- Carries the type and ratings on top of a small servo.
- It goes on a flat, raised area of the black ABS cover: 12.4 mm long, 16.8 mm wide at one end and 17.2 mm at the other. The area's edges are rounded or slope away.
- Fingers rub it during mounting, and it meets grease, damp air and 0 to 60 °C.
- It is applied last, after the electrical test.
- 200,000 a year.

Fingers and grease would soon spoil paper, so the label is polyester film, 0.1 mm thick and self-adhesive. It is cut on a steel-rule die.

The size is 11.8 by 16.4 mm. That keeps every edge on the flat, with 0.2 mm a side at the narrow end, since film that runs over a rounded edge lifts there. A plain rectangle is enough, as the area widens by only 0.4 mm. The corners have a 0.8 mm radius, because sharp ones catch and peel first.

The part in build123d (millimetres):

```python
"""Label."""

from build123d import *

PAD_R = 0.8
LABEL_L = 11.8
LABEL_W = 16.4
LABEL_T = 0.1

with BuildPart() as label:
    with BuildSketch():
        RectangleRounded(LABEL_L, LABEL_W, PAD_R)
    extrude(amount=LABEL_T)

result = label.part
```
